This upright shaft carries the driven front wheel of a floor scrubber and lets it steer 90° each way; 400 are needed a year. From the top face of the wheel fork, which takes six M8 bolts on a 72 circle, a chain disc 6 thick with a 50 bore and the same bolt holes lies at 14, a ball bearing of 35 × 72 × 17 with an inner ring 46 across starts at 38, and a second one ends at 120, where a cap with three M6 screws on a 22 circle clamps both inner rings and the 48 long spacer between them. The floor is 270 below the fork's face; there the wheel pushes with up to 1,280 N in any level direction and bears up to 2.9 kN.

The worst section is the step under the lower bearing, 308 above the floor: 1,280 × 0.308 = 394 N m on a 35 mm shaft is 94 MPa. A 0.4 corner, such as a fine turning tool leaves, would raise that about 2.6 times locally, to some 245 MPa. So the step has a radius of 0.8, with up to 1 allowed, which clears the 1.1 corner of the bearing's ring and keeps the peak to about 210 MPa. Plain S235 yields at about 215 in this size, which leaves next to no margin, so the steel is C45. It is turned from one bar, drilled, tapped and blackened; a welded flange would put its seam in the bending path.

The flange is 96 across and 14 thick, with six 9 mm holes. Long bolts clamp disc, flange and fork together, so chain pull reaches the fork without twisting the shaft. A 49.7 pilot centres the disc.

The shoulder under the bearing is 44, so it touches only the inner ring. The shaft ends at 119, 1 short of the upper ring, so the cap presses on the ring and not on the shaft. The M6 threads are 14 deep.

CAD program (OpenSCAD, mm):

```openscad
// Spindle. Its z is measured from the floor, so the fork's face lies at 270.

$fn = 192;

CLEAR = [[3, 3.4], [4, 4.5], [5, 5.5], [6, 6.6], [8, 9], [10, 11]];
PITCH = [[3, 0.5], [4, 0.7], [5, 0.8], [6, 1], [8, 1.25], [10, 1.5], [16, 1.5]];
CROWN_Z = 270;
STEER_BEARING = [35, 46, 72, 17];  // 6207
HUB_Z = [308, 390];
SPINDLE_FLANGE = [96, 14];
SPINDLE_PCD = 72;
SPINDLE_STEP_R = 0.8;  // under the lower bearing; 1 at most, as the ring's corner is 1.1
DISC_T = 6;
DISC_BORE = 50;
CAP_PCD = 22;
DISC_Z = CROWN_Z + SPINDLE_FLANGE[1];
eps = 0.5;

// Places its children evenly around a circle.
module circle_of(diameter, count, level) {
    for (k = [0 : count - 1])
        rotate([0, 0, 360 * k / count])
            translate([diameter / 2, 0, level])
                children();
}

// A plain through hole, down from the origin.
module drill(d, depth) {
    translate([0, 0, -depth - eps])
        cylinder(d = d, h = depth + 2 * eps);
}

// A blind thread, drilled three pitches deeper, down to the drill's point.
module tap_blind(d, depth) {
    pitch = lookup(d, PITCH);
    core = d - pitch;
    bottom = -depth - 3 * pitch;
    rotate_extrude()
        polygon([
            [0, eps], [d / 2, eps], [d / 2, -depth], [core / 2, -depth],
            [core / 2, bottom], [0, bottom - 0.3 * core]
        ]);
}

module spindle_profile() {
    r = STEER_BEARING[0] / 2;
    rim = SPINDLE_FLANGE[0] / 2;
    top = HUB_Z[1] - 1;
    pilot = DISC_BORE / 2 - 0.15;
    shoulder = STEER_BEARING[1] / 2 - 1;
    step = SPINDLE_STEP_R;
    polygon(concat(
        [
            [0, CROWN_Z], [rim - 1, CROWN_Z], [rim, CROWN_Z + 1], [rim, DISC_Z],
            [pilot, DISC_Z], [pilot, DISC_Z + DISC_T + 1],
            [shoulder, DISC_Z + DISC_T + 4], [shoulder, HUB_Z[0]]
        ],
        [for (a = [270 : -10 : 180])
            [r + step + step * cos(a), HUB_Z[0] + step + step * sin(a)]],
        [[r, top - 1], [r - 1, top], [0, top]]
    ));
}

difference() {
    rotate_extrude() spindle_profile();
    circle_of(SPINDLE_PCD, 6, DISC_Z) drill(lookup(8, CLEAR), SPINDLE_FLANGE[1]);
    circle_of(CAP_PCD, 3, HUB_Z[1] - 1) tap_blind(6, 14);
}
```
